This piece turns with a robot's first joint and ends its travel against a fixed steel post. The joint must be free to turn 306° between the two contacts.

Zero is the aluminium face that carries the piece; depth runs toward the post. The face has two M6 threads at ±29° and an 8 mm dowel at 0°, all at 92.5 mm radius. The post is 8° wide, fills the ring from 80 to 105 mm radius, and comes up to 10 mm depth. Its foot lies at 37 mm depth. A rubber-like buffer, 18° long and 20 × 20 mm in section, is bonded to each side of your piece, with its middle at 92.5 mm radius and 23 mm depth.

A stop at full speed brings 66 J, which a buffer takes in about 13 mm. That is 5 kN on average; reckon with 10 kN at the peak. The space is open to the paint booth through a 3 mm gap all round. One per robot, 150 a year.

Travel leaves little room: 360 − 306 − 8 − 2 × 18 = 10°. The dog can be only 10° wide, about 16 mm, which is too narrow for screws beside the dowel. So it gets a flange, 9 mm thick and 72° long, that the post passes under with 1 mm to spare.

I mill it from 42CrMo4 bar, bought quenched and tempered, in one piece, and have it blackened. As booth air reaches it, it is wiped with silicone-free oil once the buffers are bonded. The dog fills the ring from 80 to 105 mm radius and reaches 36 mm deep, 1 mm clear of the post's foot.

At its root, 9 mm deep, the peak load has a lever of 14 mm: 10 kN × 14 mm / (25 × 16² / 6 mm³) = 130 MPa, which this steel bears well.

The blow also tips the flange with 10 kN × 23 mm = 230 N m. One M6 screw holds this over about 99 mm, with 2.3 kN. The screws are countersunk, as the post sweeps just below them. A reamed 8 mm hole takes the dowel, which carries the blow sideways.

The flange is the weak spot. Its far end bears on the face with the same 2.3 kN, 46 mm from the dog's side: 2.3 kN × 46 mm / (25 × 9² / 6 mm³) = 313 MPa. Normalised C45 bar of this thickness may yield at 305 MPa, hence the 42CrMo4, which yields at 650 MPa or more: about twice the load.

The model, in CadQuery:

```python
"""J1 dog, of 42CrMo4, quenched and tempered: its flange would overload plain C45.

z is the joint's axis, and the dowel lies on +x. The face that carries the piece, the brief's zero, is at z = 67; depth runs toward -z.
"""

import math
import cadquery as cq

LIMITS = (-150, 150)
OVERRUN = 3  # from a software limit to its stop
CLEARANCE = 6.6
flange_t, output_z, stop_t = 20, 58, 10
pin, pin_depth = 8, 10
REGISTER = 3  # depth of the spigots between the main pieces
STOP_AIR = 1
DOG_SCREW = 6
inner, outer = 80, 105
post, buffer = 8, 18
screws_at, plate, step = 29, 9, 12


def reamed(d, depth):
    """A blind dowel hole."""
    core = d / 2 - 0.1
    return (
        cq.Workplane("XZ")
        .polyline([(0, 0), (d / 2, 0), (d / 2, -depth), (core, -depth), (core, -depth - 1),
                   (0, -depth - 1 - core * math.tan(math.radians(20)))])
        .close()
        .revolve(360, (0, 0), (0, 1))
    )


def sector(inner, outer, half, z0, z1):
    """A piece of a ring, that angle to each side of +x."""
    return (
        cq.Workplane("XZ")
        .polyline([(inner, z0), (outer, z0), (outer, z1), (inner, z1)])
        .close()
        .revolve(2 * half, (0, 0), (0, 1))
        .rotate((0, 0, 0), (0, 0, 1), -half)
    )


# The dog's tip, the top of its buffers' room, and its seat.
seat = output_z - REGISTER + step
tip, top = flange_t + stop_t + STOP_AIR, seat - plate

low, high = LIMITS
half_angle = 180 - (high - low) / 2 - OVERRUN - buffer - post / 2
stop_middle = (inner + outer) / 2

# A dog's dowel and its two screws.
screws = [
    (stop_middle * math.cos(math.radians(a)), stop_middle * math.sin(math.radians(a)))
    for a in (-screws_at, screws_at)
]
underside = cq.Workplane(cq.Plane(origin=(0, 0, top), xDir=(1, 0, 0), normal=(0, 0, -1)))

result = (
    sector(inner, outer, half_angle, tip, top)
    .union(sector(inner, outer, screws_at + 7, top, seat))
    .copyWorkplane(underside)
    .pushPoints(screws)
    .cskHole(CLEARANCE, 2 * 1.12 * DOG_SCREW, 90)
    .cut(reamed(pin, pin_depth + 1).translate((stop_middle, 0, seat)))
)
```
